This is the front shell of a delivery robot: it keeps IP55 rain off the display and sensors and takes knocks. Datum: x from mid-plane, y rearward, z from the ground.

It meets the side shells at y −115, 516 mm wide, and is held from a bulkhead at y −126. The tyres' inner faces stand at x ±265, the display at y −331. It must leave openings for:

- a display window, 400 x 200, centred at z 364
- side sonar strips, y −290 to −134, z 243 to 263
- an antenna window, 34 x 60, at x 178, y −256
- 32 mm belly grommets at x ±212, y −265
- the fittings under the floor pan, within x ±182 and behind y −202
- a sensor neck, 117 x 119, at y −257
- a hinge barrel, 226 wide, radius 36, at y −195, z 584
- side windows from z 402, and a lid that lifts behind y −217 above z 530.

Sun and salt. 150 a year.

A shell this deep and wide would need a large injection mould, which 150 a year cannot carry. I form it from ASA sheet, which stands up to sun, on a one-sided tool, and rout the openings afterwards. The wall is 3 mm.

The sheet comes off the tool along y, so every side must lean. The flanks are bowed to a 1,400 mm radius: they lean 1.7 degrees at the rear edge and more towards the front, where the shell has narrowed to about 466 mm. The belly rises forwards at 1.3 degrees. The front edges have a 28 mm radius, the top 36 and the belly 40, because sheet thins in tight corners.

The front face lies at y −342, clear of the display. The rear edge stops at −116 and leaves a 1 mm seam. One cut through both flanks clears the lid and the side windows together. The widest point stays 7 mm inside the tyres.

CAD program (CadQuery, mm):

```python
"""Nose."""

import math
import cadquery as cq

HALF_W = 258
BELLY_Z = 196
BILGE_R = 40
WALL = 3
SEAM = 1
SEAM_Y = -115
CROWN_Y, CROWN_Z, CROWN_R, BROW_Y, BROW_R = 115, 571, 3600, -170, 400
LID_Z = 497
LID_R = 36
NOSE_BOW, NOSE_BOW_Y, NOSE_BELLY_Z, NOSE_DRAFT, NOSE_R, FACE_Y = 1400, -75, 199, 1.3, 28, -342
YOKE_Y = -217
YOKE_KNEE_Z = 530
FACE_SIZE = (400, 200, 28)
FACE_Z = 364
SIDE_WINDOW_Y, SIDE_WINDOW_Z = (-207, -183), (402, 494)
SONAR_STRIP = [(-134, 243, 4), (-146, 263, 6), (-290, 263, 8), (-290, 243, 8)]
TOP_WINDOW, TOP_WINDOW_AT = (34, 60, 6), (178, -256)
NOSE_FLOOR_X, NOSE_FLOOR_Y = 182, -202
HINGE_Y = -195
BARREL_R = 36
BARREL_X = 113
KNUCKLE_X = 143
LIDAR_Y = -257
NECK_SIZE = (106, 108, 34)
FRONT_PIVOT_Y, ARM_L, ARM_DIP, SWING = -126, 140, 24, 17
BUFFER_X = 212
BUFFER_HOLE = 32
PAN_Z = 210
SIDES = (1, -1)


def sin(a):
    return math.sin(math.radians(a))


def cos(a):
    return math.cos(math.radians(a))


def nose_x(y):
    return HALF_W + math.sqrt(NOSE_BOW**2 - (y - NOSE_BOW_Y) ** 2) - math.sqrt(NOSE_BOW**2 - (SEAM_Y - NOSE_BOW_Y) ** 2)


BUFFERS = [(s * BUFFER_X, FRONT_PIVOT_Y - ARM_L * cos(ARM_DIP - SWING)) for s in SIDES]


def outline(points):
    """A polygon; a third number rounds that corner."""
    flat = [p[:2] for p in points]
    sketch = cq.Sketch().polygon(flat + flat[:1])
    for x, y, r in (p for p in points if len(p) > 2):
        sketch = sketch.reset().vertices(cq.selectors.NearestToPointSelector((x, y, 0))).fillet(r)
    return sketch.reset()


def both_sides(half):
    return half + [(-p[0], *p[1:]) for p in reversed(half)]


def rounded(w, h, r):
    return cq.Sketch().rect(w, h).vertices().fillet(r).reset()


def along_x(sketch, x0, x1):
    """Extrudes a sketch in (y, z)."""
    return cq.Workplane("YZ", origin=(x0, 0, 0)).placeSketch(sketch).extrude(x1 - x0)


def along_z(sketch, z0, z1, centre=(0, 0)):
    return cq.Workplane("XY", origin=(*centre, z0)).placeSketch(sketch).extrude(z1 - z0)


def nose_plan(inset, front, back):
    edge = [(nose_x(y) - inset / math.sqrt(1 - ((y - NOSE_BOW_Y) / NOSE_BOW) ** 2), y) for y in (front, (front + back) / 2, back)]
    other = [(-x, y) for x, y in reversed(edge)]
    return (
        cq.Workplane("XY", origin=(0, 0, BELLY_Z - 40))
        .moveTo(*edge[0])
        .threePointArc(edge[1], edge[2])
        .lineTo(*other[0])
        .threePointArc(other[1], other[2])
        .close()
    )


def under_roof(inset):
    """All that lies under the crown of the lid and the brow of the nose."""
    axis_z = CROWN_Z - CROWN_R
    lean = math.degrees(math.asin((BROW_Y - CROWN_Y) / CROWN_R))
    brow_y = CROWN_Y + sin(lean) * (CROWN_R - BROW_R)
    brow_z = axis_z + cos(lean) * (CROWN_R - BROW_R)
    crown_arc = [(CROWN_Y + sin(a) * (CROWN_R - inset), axis_z + cos(a) * (CROWN_R - inset)) for a in (6, 0, lean)]
    brow_arc = [(brow_y + sin(a) * (BROW_R - inset), brow_z + cos(a) * (BROW_R - inset)) for a in (-20, -40)]
    return (
        cq.Workplane("YZ")
        .moveTo(*crown_arc[0])
        .threePointArc(crown_arc[1], crown_arc[2])
        .threePointArc(brow_arc[0], brow_arc[1])
        .lineTo(brow_arc[1][0], 0)
        .lineTo(crown_arc[0][0], 0)
        .close()
        .revolve(12, (0, axis_z), (1, axis_z))
        .rotate((0, 0, axis_z), (0, 1, axis_z), -6)
    )


def nose_body(inset):
    belly = cq.Plane((0, SEAM_Y, NOSE_BELLY_Z + inset), (1, 0, 0), (0, sin(NOSE_DRAFT), cos(NOSE_DRAFT)))
    return (
        nose_plan(inset, FACE_Y + inset, SEAM_Y + 10)
        .extrude(CROWN_Z + 10 - (BELLY_Z - 40))
        .intersect(under_roof(inset))
        .cut(cq.Workplane(belly).rect(800, 800).extrude(-100))
        .edges()
        .filter(lambda e: e.BoundingBox().ylen > 30 and e.Center().z > FACE_Z)
        .fillet(LID_R - inset)
        .edges()
        .filter(lambda e: e.BoundingBox().ylen > 30 and e.Center().z < FACE_Z)
        .fillet(BILGE_R - inset)
        .faces("<Y")
        .edges()
        .fillet(NOSE_R - inset)
    )


def flank_opening():
    return outline([(YOKE_Y, CROWN_Z + 20), (YOKE_Y, YOKE_KNEE_Z, 20), (SIDE_WINDOW_Y[1], SIDE_WINDOW_Z[0], 18), (SEAM_Y + 30, SIDE_WINDOW_Z[0]), (SEAM_Y + 30, CROWN_Z + 20)])


def turret_opening():
    shoulder_y, neck_x, neck_y = HINGE_Y - BARREL_R - 3.2, NECK_SIZE[0] / 2 + 7, LIDAR_Y - NECK_SIZE[1] / 2 - 7.8
    return outline(both_sides([(neck_x, neck_y, NECK_SIZE[2] + 7), (neck_x, shoulder_y), (BARREL_X + 1, shoulder_y, 3.2), (BARREL_X + 1, YOKE_Y), (KNUCKLE_X, YOKE_Y), (KNUCKLE_X, SEAM_Y + 30)]))


behind_seam = cq.Workplane("XY").box(800, 100, 1000, centered=(True, False, True)).translate((0, SEAM_Y - SEAM, FACE_Z))
face_recess = cq.Workplane("XZ", origin=(0, FACE_Y + 10, FACE_Z)).placeSketch(rounded(*FACE_SIZE)).extrude(11)
buffer_holes = cq.Workplane("XY", origin=(0, 0, BELLY_Z)).pushPoints(BUFFERS).circle(BUFFER_HOLE / 2).extrude(20)

result = (
    nose_body(0)
    .cut(behind_seam)
    .cut(nose_body(WALL))
    .cut(face_recess)
    .cut(along_x(flank_opening(), -HALF_W - 1, HALF_W + 1))
    .cut(along_x(outline(SONAR_STRIP), -HALF_W - 1, HALF_W + 1))
    .cut(along_z(turret_opening(), LID_Z, CROWN_Z))
    .cut(along_z(rounded(*TOP_WINDOW), LID_Z, CROWN_Z, TOP_WINDOW_AT))
    .cut(along_z(rounded(2 * NOSE_FLOOR_X, 240, 15), BELLY_Z, PAN_Z, (0, NOSE_FLOOR_Y + 120)))
    .cut(buffer_holes)
)
```
